Please design the load-carrying top of an indoor robot base. It takes 100 kg, possibly on four feet of 245 N each, set anywhere within 500 x 380 mm about x -11.

Datum: middle of the drive axle; x forward, y left. Supports are level, 311 above the floor:

- wall flanges from y ±81 to ±110, x -277 to 138, with M5 threads at y ±98, x -255, -130, 0 and 122;
- two posts, 25 square, at (218.5, ±39.5), each with an M5 thread.

A plastic shell surrounds it and must carry nothing. Its rim is at 312. Its inside is at y ±192.6, x -278.6 and 315.4, with the front bowed to radius 1096.5 and corners of 26.5.

Customers bolt on from above with M6 at y ±130, x -200, -30 and 140. A flush hatch, 126 x 53, sits at (-115, 140); its pocket hangs from M4 screws 72 before and behind that point. 800 a year.

The top must be flat and stiff, so I use one 4 mm S235 plate, laser-cut and powder coated. Steel weighs about 7 kg here. Aluminium would save weight but bend three times as far at equal thickness.

The plate's top is at 315, 3 above the shell's rim, so a wide load cannot rest on plastic. The outline follows the shell's inside with a 0.8 gap.

The front corners sag most, because support ends at the posts. A foot there stands up to 138 out from the post: 245 x 138 on a strip taken as 200 wide is 63 MPa, with about 2 mm of sag, counting the deck's slope at the posts. That is within the 3 mm. The stress is higher beside the hatch, where a strip 24.8 wide runs past the 127 long opening. A foot at its middle, with the strip taken as simply supported, gives 245 x 127 / 4 on 66 mm³, or 118 MPa. That is half of S235's yield, and the sag there stays under 1 mm.

All ten M5 screws and the two M4 for the pocket are countersunk, so loads slide on freely. The M5 countersink takes 2.9 of the 4 mm. Customers' M6 threads are nuts pressed in from below through 8.7 holes, because 4 mm gives too few turns. The hatch opening is 127 x 54, 0.5 clear all round.

The part in CadQuery (millimetres):

```python
"""Deck. x and y are as in the brief; z = 0 is the plate's underside, 311 above the floor."""

import math
import cadquery as cq

SIDES = (1, -1)  # left, right
CLEAR = {3: 3.4, 4: 4.5, 5: 5.5, 6: 6.6}  # clearance holes, ISO 273 medium
CLINCH = {3: (4.2, 6.3, 1.5), 4: (5.4, 7.9, 2), 5: (6.4, 8.7, 2), 6: (8.7, 11, 4)}  # self-clinching nuts: hole, body, height
SINK = 2.24  # ISO 10642 head, in diameters
HALF, FRONT, REAR = 195, 319, -281
SKIRT_Z = 79
ROOF_Z = 162
RIM_Z = 312
DECK_Z = 315
SLOT_FRONT = 300  # the shell's nose leans back from FRONT at the rim to here at ROOF_Z
BOW_R, CORNER_R = 1100, 30
SHELL_T = 3.5
DRAFT = 0.55  # degrees on the upright walls
DECK_T, COVER_GAP = 4, 0.8  # the gap lies between the mouldings and all metal that shows
UPRIGHT_AT = (218.5, 39.5)
FRAME_TOP = DECK_Z - DECK_T
DECK_SCREWS = [(x, s * 98) for s in SIDES for x in (-255, -130, 0, 122)]
PAYLOAD_NUTS = [(x, s * 130) for s in SIDES for x in (-200, -30, 140)]  # M6, for the buyer's equipment
WELL_AT = (-115, 140)
HATCH = (127, 54)
HATCH_R = 6
HANGER_SCREWS = [(WELL_AT[0] + s * 72, WELL_AT[1]) for s in SIDES]  # M4 into the pocket's flanges, through the deck


def tan(degrees):
    return math.tan(math.radians(degrees))


def plan(half, front, rear, inset=0.0):
    """The body's outline from above: bowed front, straight sides, round corners."""
    r, bow, y = CORNER_R - inset, BOW_R - inset, half - CORNER_R
    front, rear, half = front - inset, rear + inset, half - inset
    turn = math.asin(y / (bow - r))
    blend = (front - bow + bow * math.cos(turn), bow * math.sin(turn))
    corner = front - bow + (bow - r) * math.cos(turn)
    return (
        cq.Workplane("XY")
        .moveTo(blend[0], -blend[1])
        .threePointArc((front, 0), blend)
        .tangentArcPoint((corner, half), relative=False)
        .lineTo(rear + r, half)
        .tangentArcPoint((rear, y), relative=False)
        .lineTo(rear, -y)
        .tangentArcPoint((rear + r, -half), relative=False)
        .lineTo(corner, -half)
        .tangentArcPoint((blend[0], -blend[1]), relative=False)
        .close()
    )


def side_y(z):
    return HALF + (z - (SKIRT_Z + RIM_Z) / 2) * tan(DRAFT)


def shell_plan(z, inset=0.0):
    nose = SLOT_FRONT + (FRONT - SLOT_FRONT) * (z - ROOF_Z) / (RIM_Z - ROOF_Z)
    return plan(side_y(z), nose, REAR - side_y(z) + HALF, inset)


hatch = (
    cq.Workplane("XY", origin=(*WELL_AT, 0))
    .rect(*HATCH)
    .extrude(DECK_T)
    .edges("|Z")
    .fillet(HATCH_R)
)

deck = (
    shell_plan(FRAME_TOP, SHELL_T + COVER_GAP)
    .extrude(DECK_T)
    .cut(hatch)
    .faces(">Z")
    .workplane(origin=(0, 0, DECK_T))
    .pushPoints(HANGER_SCREWS)
    .cskHole(CLEAR[4], 4 * SINK, 90)
    .faces(">Z")
    .workplane(origin=(0, 0, DECK_T))
    .pushPoints(DECK_SCREWS + [(UPRIGHT_AT[0], s * UPRIGHT_AT[1]) for s in SIDES])
    .cskHole(CLEAR[5], 5 * SINK, 90)
    .faces(">Z")
    .workplane(origin=(0, 0, DECK_T))
    .pushPoints(PAYLOAD_NUTS)
    .hole(CLINCH[6][0])
)

result = deck
```
